- Cuts open the steel cap of an 8 g nitrous oxide charger and lets its gas through, in a cream dispenser.
- Datum: the steel anvil on which the charger's neck comes to rest; outward is toward the charger.
- Seat: a 4 mm hole, 2 mm deep, in the anvil. It ends on a shoulder round a 2.8 mm gas passage. The pin is never removed.
- Charger: 8.7 mm neck, cap 0.7 mm thick, gas at 60 bar.
- A seal closes on the neck once the neck's end is 3.2 mm from the anvil. The pin must not touch the cap before that.
- At most 400 N is available along the axis.
- It must stay sharp over many chargers, in damp air and through dishwashing.
- One per dispenser, 50,000 a year.

A point that cuts steel again and again must be hard, and this one also gets wet. Hardened 420 stainless gives both, though it resists corrosion less well than softer grades. The pin is turned and drilled from bar, hardened, then ground on hub and point.

The hub is 4.04 mm across and 2 mm long. It presses into the 4 mm hole and rests on the shoulder, which takes the thrust. A 0.2 mm chamfer starts it straight.

The needle is 2 mm thick with a 1 mm bore, so 400 N gives 400 / 2.36 = 170 MPa. While the tip cuts in, that load can lie up to 1 mm off the axis, and bending adds 400 × 1 / 0.736 = 543 MPa. The total of 713 MPa is about half the yield strength of hardened 420. Its tip stands 2.6 mm above the anvil, and the seal has therefore closed 0.6 mm before it touches the cap.

A 35° bevel lets one edge cut in first. The bevel's low side is still 1.2 mm above the anvil, so the whole mouth of the bore gets through the 0.7 mm cap.

The model, in CadQuery:

```python
"""Piercing pin. Z = 0 is the hub's inner end, 2 mm below the anvil's face; +Z points toward the charger."""

import math

import cadquery as cq

needle_d, needle_bore, needle_l, needle_bevel, hub_d, hub_l, hub_fit = 2, 1, 4.6, 35, 4, 2, 0.04  # piercing pin

slope = math.tan(math.radians(needle_bevel))

# everything above the bevel, which rises to the needle's tip at +x
bevel = (
    cq.Workplane("XZ")
    .polyline([
        (-needle_d, needle_l - 1.5 * needle_d * slope),
        (needle_d, needle_l + 0.5 * needle_d * slope),
        (-needle_d, needle_l + 0.5 * needle_d * slope),
    ])
    .close()
    .extrude(needle_d, both=True)
)

pin = (
    cq.Workplane("XY")
    .circle((hub_d + hub_fit) / 2)
    .extrude(hub_l)
    .faces("<Z")
    .edges()
    .chamfer(0.2)
    .union(cq.Workplane("XY").circle(needle_d / 2).extrude(needle_l))
    .faces("<Z")
    .workplane()
    .hole(needle_bore)
    .cut(bevel)
)

result = pin
```
